- Door of a dish airlock on a cabinet column 228 mm wide. It hinges at the bottom, opens 105° and shuts gas-tight; the user looks in through its window.
- Datum: the hinge line on the column's face, x from the centre, v up the face.
- Gasket on the column: 162 × 188 mm inside, 170 × 196 outside, centred at v 127. It is 4 mm thick, 2.8 mm when shut, and pushes back with 70 N.
- Magnet: 140 N at v 249, its pole 1.3 mm proud of the column. A sensor sits at x 28. Both act on a steel keeper of 76 × 26 × 3 mm on the door, its corners rounded to 4 mm.
- Window pane: 136.6 × 181.6 × 4 mm, its corners rounded to 6 mm.
- Two hinges at x ±62, with 5 mm leaves on the outer face. M4 × 14 screws at v 12.5, 16 mm either side of each hinge's centre.
- Handle: M4 threaded legs 128 mm apart at v 253. Screw head and washer are 3 mm high.
- Wiped with dilute bleach. 80 a year.

The door must carry window, keeper, hinges and handle and still give the gasket a flat face. I mill it from white acrylic sheet, faced to 10 mm, which takes the 9 mm that the hinge screws reach in. It is 222 mm wide, 3 mm inside the column on each side.

The keeper's pocket is 1.5 mm deep, and that depth sets the seal. The keeper stands 1.5 mm out and lands on a pole 1.3 mm proud, so the door stops 2.8 mm from the column however hard it is pushed.

The window opening is 127 × 172 mm. A rebate 5 mm wide and 4 mm deep on the inner side lets the pane lie flush. It ends 3 mm short of the gasket above and below, so the gasket never crosses the joint.

The handle's screws sit in recesses 3 mm deep, which hide head and washer. They, the keeper and the hinge threads all lie outside the gasket and can't leak.

The model, in CadQuery:

```python
"""Outer door: y is v, and z runs outward from the door's inner face, 2.8 mm off the column's face when shut."""

import cadquery as cq

M4_FREE = 4.5
M4_RECESS = 10
DOOR_W = 222
DOOR_T = 10
DOOR_H = 264
WINDOW, WINDOW_V, WINDOW_T, REBATE = (127, 172), 127, 4, 5
HANDLE_WEB = 7
HINGE_X = 62
HINGE_HOLE = (16, 12.5)
HANDLE_V = 253
OUTER_HANDLE = (128, 10, 35, 15)
KEEPER = (76, 26)
KEEPER_V = 249
KEEPER_SEAT, KEEPER_SUNK = [s + 0.6 for s in KEEPER], 1.5


def rounded_plate(size, v, thickness, radius):
    return (
        cq.Workplane("XY", origin=(0, v, 0))
        .rect(*size)
        .extrude(thickness)
        .edges("|Z")
        .fillet(radius)
    )


hinge_screws = [(x + s * HINGE_HOLE[0], HINGE_HOLE[1]) for x in (-HINGE_X, HINGE_X) for s in (-1, 1)]
underside = cq.Plane(origin=(0, HANDLE_V, 0), xDir=(1, 0, 0), normal=(0, 0, -1))

door = (
    rounded_plate((DOOR_W, DOOR_H - 0.5), (DOOR_H + 0.5) / 2, DOOR_T, 5)
    .cut(rounded_plate(WINDOW, WINDOW_V, DOOR_T, 4))
    .cut(cq.Workplane("XY").pushPoints(hinge_screws).circle(4 / 2).extrude(DOOR_T))
    .cut(rounded_plate([s + 2 * REBATE for s in WINDOW], WINDOW_V, WINDOW_T, 6))
    .cut(rounded_plate(KEEPER_SEAT, KEEPER_V, KEEPER_SUNK, 4))
    .copyWorkplane(cq.Workplane(underside))
    .pushPoints([(s * OUTER_HANDLE[0] / 2, 0) for s in (-1, 1)])
    .cboreHole(M4_FREE, M4_RECESS, DOOR_T - HANDLE_WEB)
)

result = door
```
